A small walking toy of up to 150 g needs a handle that a child hooks with one finger while the toy runs. It attaches without tools to a flat deck 2.1 mm thick. The deck has a notch in each long edge, with a round seat of 3.3 mm centred 11.5 mm from the middle line; the edge itself is at 13 mm. The way into each seat is 3 mm wide in the upper 1 mm of the deck, 3.4 mm below that, and flares to 4 mm at the edge. Between the notches stands a battery trough 17.5 mm wide, whose end walls rise 13.7 mm above the deck. An AA cell up to 14.5 mm thick must slide out lengthwise over those walls and under the handle. Nothing may stand more than 40 mm above the deck. 100,000 are needed a year, for indoor use.

The cell sets the height. Sliding out over the end walls, it reaches 13.7 + 14.5 = 28.2 mm above the deck, so I put the underside of the top bar at 30 mm.

The handle is one round ABS rod of 3.4 mm, bent into an arch. Its legs rise straight past the trough, then lean inward to 9 mm from the middle. The load is only 1.5 N, so the rod is sized for handling.

Each foot has a 3.2 mm neck, which must squeeze through the 3 mm throat and so clicks into its seat. A 4.4 mm button below the deck takes the lift, and a collar of the same width above it stops the foot from dropping through. The neck is 2.2 mm long, which leaves 0.1 mm of play on the deck.

A round rod suits a simple injection mould split through its axis. The gate is under one foot, away from the finger.

CAD program (build123d, mm):

```python
"""Carrying loop. The carrying loop; the neck of each foot clicks into a notch in the deck's edge, and its button bears under the deck. x runs across the deck from its middle line and y runs up; the deck's top is at y = 13.3."""

from build123d import *

PLAY = 0.2  # running fits, taken off the shaft
LEAD_IN = 0.3
BOX_HALF_H = 11.2
DECK_Z, DECK_T = BOX_HALF_H, 2.1
DECK_TOP = DECK_Z + DECK_T
LOOP_D, LOOP_FOOT_Y, LOOP_TOP_Y, LOOP_KNEE_Z, LOOP_TOP, LOOP_R = 3.4, 11.5, 9, 28, 45, 4
LOOP_NECK_D, LOOP_COLLAR_D, LOOP_COLLAR_H, LOOP_BUTTON_H = 3.2, 4.4, 3, 1.6

half = [(LOOP_FOOT_Y, DECK_TOP + LOOP_COLLAR_H / 2), (LOOP_FOOT_Y, LOOP_KNEE_Z), (LOOP_TOP_Y, LOOP_TOP)]
button = DECK_Z - PLAY / 2
with BuildPart() as foot:
    with BuildSketch() as profile:
        Polygon((0, button - LOOP_BUTTON_H), (LOOP_NECK_D / 2 - LEAD_IN, button - LOOP_BUTTON_H), (LOOP_COLLAR_D / 2, button - 0.6), (LOOP_COLLAR_D / 2, button),
                (LOOP_NECK_D / 2, button), (LOOP_NECK_D / 2, DECK_TOP), (LOOP_COLLAR_D / 2, DECK_TOP), (LOOP_COLLAR_D / 2, DECK_TOP + LOOP_COLLAR_H), (0, DECK_TOP + LOOP_COLLAR_H), align=None)
        fillet(profile.vertices().group_by(Axis.Y)[-1].sort_by(Axis.X)[-1], 1.2)
    revolve(axis=Axis.Y)
with BuildPart() as loop:
    with BuildLine() as path:
        FilletPolyline(*half, *[(-y, z) for y, z in half[::-1]], radius=LOOP_R)
    with BuildSketch(Plane(origin=(*half[0], 0), x_dir=(0, 0, 1), z_dir=(0, 1, 0))):
        Circle(LOOP_D / 2)
    sweep(path=path.wire())
    with GridLocations(2 * LOOP_FOOT_Y, 0, 2, 1):
        add(foot.part)

result = loop.part
```
